An underwater vehicle pushes a thickness probe against steel walls. Your bracket carries the probe's arm ahead of the bow. Zero is the rear of two M4 holes in the underside of the vehicle's skid plate; the other is 44 mm ahead. The plate ends about 55 mm ahead of zero.

The arm is a flat bar, 8 mm thick and 18 mm high, lying lengthwise. Its outboard face is 4 mm inboard of the hole line. Two M4 screws from inboard hold it, 140 and 152 mm ahead of zero. Users set it at four heights: 71, 43, 15 and −13 mm from the plate's underside.

Above the plate's underside, keep everything at least 110 mm ahead of zero. A clamp begins 10.5 mm behind zero, and a rail stands 9 mm outboard.

The worst push is 93 N aft, in the arm's middle plane, at the top height. Salt water, 0 to 50 °C; 300 a year.

All the fixings lie in or along one upright plane, so a flat plate does the job. I laser-cut it from 8 mm 6061-T6, drill and tap it, and anodise it for salt water.

The foot is 15 mm high and runs forward under the skid plate. Two 4.5 mm holes pass down through its edge for long M4 screws. At the front an upright 24 mm wide carries four rows of two tapped M4 holes, right through the 8 mm.

The push acts 78.5 mm above the middle of the foot, a moment of 7.3 N m. In the plain foot that gives 24 MPa. At the front screw hole only 3.5 mm of the width is left; there I get about 60 MPa with the side offset included, against a yield of some 240 MPa. The foot levers on the plate's edge, so the rear screw pulls with about 120 N. Rounded corners suit an exposed part.

CAD program (build123d, mm):

```python
"""Probe bracket.

x runs forward, y up, and z inboard from the bracket's outboard face.
The brief's zero, the rear screw hole at the skid plate's underside, is at x = 20, y = -65, z = 4.
"""

import math
from types import SimpleNamespace
from build123d import *

SIDES = (1, -1)  # port, starboard
EDGE = 0.4  # edge break
CLEAR = {1.6: 1.8, 2: 2.4, 2.2: 2.6, 2.5: 2.9, 3: 3.4, 4: 4.5, 5: 5.5}  # clearance holes
COARSE = {1.6: 0.35, 2: 0.4, 2.5: 0.45, 3: 0.5, 4: 0.7, 5: 0.8, 6: 1}
HULL_HALF = 100
HULL_BORE = 88
RING_FLANGE = 4
RING_SPIGOT = 12
RING_LIP = 3
RING_HOLE_R, RING_HOLE_ANGLE = 36.5, 20
DOME_FLANGE = 5
ROD_D = 5
ROD_L = 240
ROD_THREAD = 10
SKID_PLAY = 1  # the skid is fast to the front ring and slides in the rear one: against the hull it grows 0.55 at 50 C and shrinks 0.37 at 0 C
DOME_X = HULL_HALF + RING_FLANGE
RETAINER_X = DOME_X + DOME_FLANGE
LIP_X = HULL_HALF - RING_SPIGOT
SENSOR_X = 70
PORT_D = 12
PORT_SEAT_Z = 48.5
GLAND_D = 16
GLAND_SHANK = 11.5
SENSOR_SHANK = 7
SENSOR_RELIEF = 1.6
POST_SHANK = 16
STUD_TOP = 52.5
SPACER_X = 46
POD_FLAT = 21
BOSS_SEAT = 2
POD_SCREW_PITCH = 14
SEAM_X = -5
TUBE_L = 83
POD_SEAL_L = 8
POD_THREAD = 50
POD_PITCH = 1.5
POD_THREAD_L = 8
RELIEF = 3
POD_WALL_AT = 11
LAMP_ROOM = (78, 96)
POD_JOINT = POD_SEAL_L + POD_THREAD_L + RELIEF
CONE_L = 90
CONE_STEP_D = 36
CONE_STEP_L = 7
MOTOR_PCD = 25
MOTOR_PILOT_H = 2
MOTOR_FACE = 1 - POD_JOINT  # the end of the cone's spigot
COUPLING_D, COUPLING_L, SET_SCREW_AT = 14, 22, 5
LAMP_SCREW_R = 17.5
STERN_PROP = SimpleNamespace(d=100, pitch=62, nose=10, rows=[(3.4, -3, 2.6, 8.5), (10, -6.5, 4.6, 5), (18, -9, 9, 3.1), (26, -10, 15.5, 2.2), (34, -8.5, 25, 1.7), (42, -3.5, 36, 1.4), (50.5, 8, 48, 1.2)])
VERTICAL_PROP = SimpleNamespace(d=65, pitch=34, nose=0, rows=[(3.4, -3, 3, 3), (9, -6, 6, 2.4), (14, -8, 9, 2), (19, -9, 11.5, 1.7), (24, -8.5, 12.5, 1.5), (28.5, -5.5, 12, 1.3), (33, 2, 8, 1.1)])
COLLET_D = 6
COLLET_L = 32.5
V_FACE_Z = 32
V_MOUNT_L = 42
SHIELD_SCREW_H = 5
V_MOTOR_L = 26
V_BASE = 4
V_HUB_D = 12
V_HUB_L = 5
SINK_TOP = -30.5
STANDOFF_L = 25
STANDOFFS = [(x, s * 24) for x in (-67, -16) for s in SIDES]
BOARD_SCREWS = [(57.5, s * 10) for s in SIDES]
TILT_GEAR_Y = 23.3
TRUNNION_D = 6
TRUNNION_SCREW_Y = 15.6
RUN = 0.3
CAMERA_SCREW = 10
HOLDER_L = 8
LENS_THREAD = 12
LENS_PITCH = 0.5
LENS_IN = 7.5
TILT_SERVO = SimpleNamespace(length=22.8, width=12.2, ears=32.3, ear_t=2.5, holes=27.8, up=6.8, down=15.9, axis=6.1, collar=4, spline=4.8, screw=2)
FOCUS_SERVO = SimpleNamespace(length=18, width=8.6, ears=27, ear_t=1.5, holes=23, up=4.5, down=11, axis=4.5, collar=2.5, spline=3.9, screw=1.6)
SPLINE_H = 3
THUMB_L = 16
SKID_TOP = -53
SKID_T = 12
SKID_W = 108
SKID_SCREW_Y = 8
SKID_CENTRE_HOLES = [57.5 - 18.5 * k for k in range(7)]
SKID_SIDE_HOLES, STRAIN_X = (78, 54, 47, -35, -44, -62, -85), -85
BALLAST_H = 27
RAIL_SCREWS = (-40, 46)
SHOE_SCREW_X = 46
SKID_BOTTOM = SKID_TOP - SKID_T
CLAMP_GAP = 2
CLAMP_EAR = 12
CLAMP_SCREWS = (34, 72)
BRACKET_X, BRACKET_Z = (154, 178), (-90, 16)
BRACKET_T, BRACKET_Y, BRACKET_NECK, BRACKET_SCREWS = 8, 45, 15, (20, 64)  # its foot is screwed under the skid plate
ARM_HOLES = [160 + 12 * k for k in range(3)]  # two reaches; at the shorter the arm's tail stays 3 clear of the dome
ARM_SCREWS = ARM_HOLES[:2]
PROBE_Z = 6
PROBE_D = 24
ARM_HEIGHTS = [PROBE_Z - 28 * k for k in range(4)]  # the arm is set in one of four pairs of holes
HEAD_FIXING = 5
BALL_RIM_D = 34
PROBE_SCREW_AT = 12.5


def thread(male, d, start, end, pitch=None):
    """A thread between two points, or between two heights on the z axis."""
    start, end = ([0, 0, p] if isinstance(p, (int, float)) else list(p) for p in (start, end))
    return {"male": male, "d": d, "pitch": pitch or COARSE[d], "from": start, "to": end}


def tapped(d, mouths, way, depth, pitch=None):
    """Tapped holes that run one way from their mouths."""
    return [thread(False, d, m, [a + depth * b for a, b in zip(m, way)], pitch) for m in mouths]


def polar(radius, angle):
    return radius * math.cos(math.radians(angle)), radius * math.sin(math.radians(angle))


UPPER_HOLES = [polar(RING_HOLE_R, 90 + s * RING_HOLE_ANGLE) for s in SIDES]
LOWER_HOLES = [(u, -v) for u, v in UPPER_HOLES]
MOTOR_HOLES = [polar(MOTOR_PCD / 2, 45 + 90 * k) for k in range(4)]
LAMP_HOLES = [(s * LAMP_SCREW_R, 0) for s in SIDES]
CLAMP_HOLES = [(a * CLAMP_SCREWS[0] / 2, b * CLAMP_SCREWS[1] / 2) for a in SIDES for b in SIDES]
SKID_HOLES = [(x, 0) for x in (*SKID_CENTRE_HOLES, STRAIN_X)] + [(x, s * SKID_SCREW_Y) for x in SKID_SIDE_HOLES for s in SIDES] + [(x, BRACKET_Y) for x in BRACKET_SCREWS]
NOZZLE_SCREWS = [(*polar(1, s * 45 - 90), 0) for s in SIDES]  # underneath
PROBE_SCREWS = [(1, 0, 0), (0, 1, 0)]  # to port and on top
SKID_END_X = (RETAINER_X, SKID_PLAY - RETAINER_X)
BELL_SCREWS = [(*polar(1, 120 * k), 0) for k in range(3)]
TUBE_END = TUBE_L + POD_JOINT
THREADS = {
    "Hull tube": tapped(PORT_D, [(SENSOR_X, 0, PORT_SEAT_Z)], (0, 0, -1), 5.2, 1),
    "Front hull ring": tapped(2.5, [(*p, RING_LIP - RING_SPIGOT) for p in UPPER_HOLES + LOWER_HOLES], (0, 0, -1), RING_LIP),
    "Rear hull ring": tapped(2.5, [(*p, RING_LIP - RING_SPIGOT) for p in UPPER_HOLES], (0, 0, -1), RING_LIP),
    "Hull rod": [thread(True, ROD_D, s * ROD_L / 2, s * (ROD_L / 2 - ROD_THREAD)) for s in SIDES],
    "Thruster tube": [thread(False, POD_THREAD, POD_SEAL_L, POD_JOINT - RELIEF, POD_PITCH),
                      thread(True, POD_THREAD, TUBE_END, TUBE_END - POD_THREAD_L, POD_PITCH),
                      *tapped(4, [(BOSS_SEAT - POD_FLAT, 0, SPACER_X - SEAM_X + s * POD_SCREW_PITCH / 2) for s in SIDES], (1, 0, 0), POD_FLAT - BOSS_SEAT - POD_WALL_AT),
                      *tapped(2.5, [(*p, TUBE_END) for p in LAMP_HOLES], (0, 0, -1), TUBE_END - LAMP_ROOM[1])],
    "Tail cone": [thread(True, POD_THREAD, MOTOR_FACE, MOTOR_FACE + POD_THREAD_L, POD_PITCH),
                  *[t for u, v, _ in NOZZLE_SCREWS for t in tapped(3, [(u * CONE_STEP_D / 2, v * CONE_STEP_D / 2, CONE_L + CONE_STEP_L / 2)], (-u, -v, 0), 7)]],
    "Coupling": tapped(4, [(COUPLING_D / 2, 0, z) for z in (SET_SCREW_AT, COUPLING_L - SET_SCREW_AT)], (-1, 0, 0), COUPLING_D / 2 - 1.2),
    **{name: [thread(True, COLLET_D, COLLET_L + kind.nose, COLLET_L + kind.nose - 8.5)] for name, kind in (("Collet", STERN_PROP), ("Vertical collet", VERTICAL_PROP))},
    "Lamp dome": [thread(False, POD_THREAD, POD_SEAL_L + 1, POD_JOINT - 1, POD_PITCH)],
    "Vertical gland": [thread(True, GLAND_D, -GLAND_SHANK, -3.5, 1)],
    "Vertical mount": [thread(False, GLAND_D, MOTOR_PILOT_H + EDGE, HULL_BORE / 2 - V_FACE_Z, 1),
                       *[t for s in SIDES for t in tapped(2.5, [(s * V_MOUNT_L / 2, 0, SHIELD_SCREW_H)], (-s, 0, 0), 6)]],
    "Sensor housing": [thread(True, PORT_D, -SENSOR_SHANK, -SENSOR_RELIEF, 1)],
    "Termination post": [thread(True, PORT_D, -POST_SHANK, -6, 1), *tapped(5, [(0, 0, STUD_TOP)], (0, 0, -1), 9)],
    "Heat sink": [*tapped(3, [(*p, 0) for p in STANDOFFS + BOARD_SCREWS], (0, 0, -1), 7.5),
                  *tapped(2.5, [(-LIP_X, u, v - SINK_TOP) for u, v in LOWER_HOLES], (1, 0, 0), 6.5)],
    "Skid plate": [*tapped(4, [(*p, -SKID_T / 2) for p in SKID_HOLES], (0, 0, 1), SKID_T),
                   *[t for s, x in zip(SIDES, SKID_END_X) for t in tapped(4, [(x, k * SKID_SCREW_Y, 0) for k in SIDES], (-s, 0, 0), 15.5)],
                   *[t for s in SIDES for t in tapped(4, [(x, s * SKID_W / 2, 0) for x in RAIL_SCREWS], (0, -s, 0), 15.5)]],
    "Ballast pod": tapped(4, [(s * SHOE_SCREW_X, 0, -BALLAST_H) for s in SIDES], (0, 0, 1), 10),
    "Clamp base": tapped(4, [(*p, CLAMP_GAP / 2) for p in CLAMP_HOLES], (0, 0, 1), CLAMP_EAR),
    "Probe bracket": tapped(4, [(x, z, BRACKET_T) for z in ARM_HEIGHTS for x in ARM_SCREWS], (0, 0, -1), BRACKET_T),
    "Probe arm": tapped(3, [(0, s * HEAD_FIXING, 0) for s in SIDES], (-1, 0, 0), 8.5),
    "Probe ball": [t for u, v, _ in PROBE_SCREWS for t in tapped(3, [(u * BALL_RIM_D / 2, v * BALL_RIM_D / 2, PROBE_SCREW_AT)], (-u, -v, 0), (BALL_RIM_D - PROBE_D) / 2 + RUN)],
    "Stern motor stator": tapped(3, [(*p, 0) for p in MOTOR_HOLES], (0, 0, 1), 6),
    "Vertical motor stator": tapped(3, [(*p, 0) for p in MOTOR_HOLES], (0, 0, -1), V_BASE),
    "Vertical motor bell": [t for u, v, _ in BELL_SCREWS for t in tapped(3, [(u * V_HUB_D / 2, v * V_HUB_D / 2, V_HUB_L / 2 - V_MOTOR_L)], (-u, -v, 0), 4.2)],
    "Camera": [thread(False, LENS_THREAD, HOLDER_L, 0, LENS_PITCH), *tapped(2, [(s * CAMERA_SCREW, s * CAMERA_SCREW, 0) for s in SIDES], (0, 0, -1), 4.5)],
    "Tilt gear": tapped(2, [(TRUNNION_D / 2 - 1, 0, TRUNNION_SCREW_Y - TILT_GEAR_Y)], (-1, 0, 0), TRUNNION_D - 1),
    "Lens": [thread(True, LENS_THREAD, -LENS_IN, 0, LENS_PITCH)],
    "Tilt servo output": tapped(TILT_SERVO.screw, [(0, 0, TILT_SERVO.up + TILT_SERVO.collar + SPLINE_H)], (0, 0, -1), 3.5),
    "Focus servo output": tapped(FOCUS_SERVO.screw, [(0, 0, FOCUS_SERVO.up + FOCUS_SERVO.collar + SPLINE_H)], (0, 0, -1), 3.5),
    "Standoff": [thread(True, 3, 0, -6), *tapped(3, [(0, 0, STANDOFF_L)], (0, 0, -1), 7)],
    "Float screw": [thread(True, 5, 0, -THUMB_L)],
}


def outline(*corners, on=Plane.XY):
    """A face through corners (u, v). A third number rounds the corner, or chamfers it if negative; a bare number between two corners is the radius of an arc."""
    points = [(c, corners[k - 1]) for k, c in enumerate(corners) if isinstance(c, tuple)]
    with BuildSketch() as sketch:
        with BuildLine():
            for k, (corner, before) in enumerate(points):
                if isinstance(before, tuple):
                    Line(before[:2], corner[:2])
                else:
                    RadiusArc(points[k - 1][0][:2], corner[:2], before)
        make_face()
        for u, v, size in (c for c, _ in points if len(c) > 2):
            vertex = sketch.vertices().sort_by_distance((u, v, 0))[0]
            if size > 0:
                fillet(vertex, size)
            else:
                chamfer(vertex, -size)
    face = sketch.sketch.face()
    return on * (face if face.normal_at().Z > 0 else -face)


def tap_holes(piece):
    """The tapped holes of a piece, each with the run-on of its core drill."""
    holes = []
    for t in THREADS[piece]:
        if not t["male"] and t["d"] <= GLAND_D:
            way = Vector(t["to"]) - Vector(t["from"])
            mouth = Plane(t["from"], z_dir=way)
            holes += [Solid.make_cylinder(t["d"] / 2, way.length, mouth), Solid.make_cylinder((t["d"] - t["pitch"]) / 2, 2 * t["pitch"], mouth.offset(way.length))]
    return holes


def at(x, y, z, way=(0, 0, 1), across=None):
    """A place whose z axis points along way, and whose x axis along across."""
    return Plane((x, y, z), x_dir=across or ((0, way[0], 0) if abs(way[0]) == 1 else (1, 0, 0)), z_dir=way).location


PORT = (0, 1, 0)

(x0, x1), (z0, z1), start, under = BRACKET_X, BRACKET_Z, BRACKET_SCREWS[0] - 8, SKID_BOTTOM - BRACKET_NECK
with BuildPart() as bracket:
    extrude(outline((start, SKID_BOTTOM, 3), (start, under, 3), (x0, under, 4), (x0, z0, 4), (x1, z0, 6), (x1, z1, 3), (x0, z1, 3), (x0, SKID_BOTTOM, 6)), BRACKET_T)
    with Locations(*[at(x, SKID_BOTTOM, BRACKET_T / 2, PORT) for x in BRACKET_SCREWS]):
        Hole(CLEAR[4] / 2)
    add(tap_holes("Probe bracket"), mode=Mode.SUBTRACT)

result = bracket.part
```
